The machine tends to lift its tail on steep roofs, so weight is welcome in this part: over 2 kg. It is the rear bumper, and it houses an edge sensor in each end.

Two clamps, 15 wide with a 34.5 bore when open, hold it at 312 either side of its middle. Each end takes a sensor cap with a 27.7 spigot, 40 deep, whose flange closes the end at 532 from the middle. The sensor looks straight down at 518, and an M4 screw from below pegs the cap at 500. The sensor cables leave forward at 275, through 12 mm grommets.

Reversing downhill into a wall loads it with up to 800 N anywhere along its length. It lives outdoors in the wet. One per machine, 25 a year.

Steel is the right choice here because the weight helps. A 34 x 3 tube, 1,064 long, weighs 2.4 kg; the same tube in aluminium would weigh 0.8 kg. Its 28 mm bore takes the caps with 0.3 of play when bare, and about 0.15 once there is zinc inside.

The worst push is at an end, 220 mm outside a clamp. Beside the cable hole, where the wall is cut on the stressed side, the moment is still 166 N m. The section left there has about 1,410 mm³, so it sees 118 MPa, against 235 at yield.

The tube is sawn, then drilled in a jig through one wall only: a 15 mm window and the core hole for an M4 thread below at each end, and two 12 mm holes in front. It is galvanised and powder-coated, which brings it to 34.3 and still lets it slide through the open clamps. The M4 threads are tapped after that, because the coats would fill them, and runs of zinc are cleaned out of the ends until a cap slides in.

CAD program (CadQuery, mm):

```python
"""Bar. Galvanised steel tube under its paint: it takes the knocks, and keeps the tail down on a slope."""

import cadquery as cq

BAR_D = 34
BAR_WALL = 3
BAR_L = 1064
CAP_L = 40
CAP_WINDOW = 26
CAP_SCREW = 8
CAP_SCREW_D = 4
WINDOW_D = 15
GROMMET_X = 275
GROMMET_D = 12

CAP_X = BAR_L / 2 - CAP_L


def bar_holes():
    """For each sensor its window, the thread for its cap's screw and its cable's grommet"""
    down = (
        cq.Workplane("XY")
        .pushPoints([(s * (CAP_X + CAP_WINDOW), 0) for s in (1, -1)])
        .circle(WINDOW_D / 2)
        .extrude(-BAR_D)
        .pushPoints([(s * (CAP_X + CAP_SCREW), 0) for s in (1, -1)])
        .circle(CAP_SCREW_D / 2)
        .extrude(-BAR_D)
    )
    back = (
        cq.Workplane("XZ")
        .pushPoints([(s * GROMMET_X, 0) for s in (1, -1)])
        .circle(GROMMET_D / 2)
        .extrude(-BAR_D)
    )
    return down, back


result = (
    cq.Workplane("YZ")
    .circle(BAR_D / 2)
    .circle(BAR_D / 2 - BAR_WALL)
    .extrude(BAR_L / 2, both=True)
)
for holes in bar_holes():
    result = result.cut(holes)
```
